A micropipette measures air by sliding a piston through a fixed rubber seal. Design the piston. Heights are from the lower edge of the seal's lip, with the piston at the top of its stroke.

- It displaces 10.22 mm³ in 12.7 mm of travel, then goes 2.5 mm further. Calibration shifts every setting by the same volume, so it can't correct a wrong cross-section, and may raise the piston another 0.5 mm.
- The lip's hole is 0.86 mm when relaxed. The piston enters it from above, at assembly and after each cleaning, and drags with about 0.4 N.
- A moulded plastic holder carries the top, without glue. Its underside is at 48.7 mm, and the socket for the push rod begins at 56.7 mm.
- Below the lip is an air passage 2 mm wide, narrowing to 1.2 mm over 42.6 mm.
- Silicone grease, and steam at 121 °C with everything assembled.
- We need 20,000 a year.

The diameter follows from the volume: 10.22 / 12.7 = 0.805 mm², which is 1.012 mm across. An error of 2 µm would change every volume by 2 × 0.002 / 1.012 = 0.4%, and calibration can't take that out. So the piston is cut from stainless 316 wire, ground to size and polished for the lip. The steel stands repeated steam.

It is 57 mm long: 5 mm in the holder, 48.7 mm down to the lip and 3.3 mm past it. With calibration at its highest, full diameter still reaches 2.3 mm beyond the lip. The 5 mm in the holder leaves 3 mm of plastic under the rod's socket.

The lower end tapers to 0.7 mm over 0.5 mm. That is smaller than the lip's 0.86 mm hole, so the piston enters without catching the rubber.

Near the top a neck, also 0.7 mm, lets the holder's plastic lock round the piston. At 0.4 N of drag it carries 0.4 / 0.385 = 1 MPa.

CAD program (FreeCAD, mm):

```python
"""Piston, upright. z = 0 is its lower end, which lies 3.3 mm below the lip's lower edge at the top of the stroke."""

import FreeCAD as App
import Part
from FreeCAD import Vector

PISTON_D, PISTON_L = 1.012, 57
NECK_R, NECK_AT = 0.35, PISTON_L - 3.5  # keys the piston in its holder
PISTON_PROFILE = [(NECK_R, 0), (PISTON_D / 2, 0.5), (PISTON_D / 2, NECK_AT), (NECK_R, NECK_AT + 0.3), (NECK_R, NECK_AT + 1.5), (PISTON_D / 2, NECK_AT + 1.8), (PISTON_D / 2, PISTON_L)]


def section(*points):
    """A face to revolve about z, from (radius, height) points."""
    corners = [Vector(r, 0, z) for r, z in points]
    return Part.Face(Part.makePolygon(corners + corners[:1]))


piston = section((0, 0), *PISTON_PROFILE, (0, PISTON_L)).revolve(Vector(0, 0, 0), Vector(0, 0, 1), 360)

result = piston
Part.show(result)
```
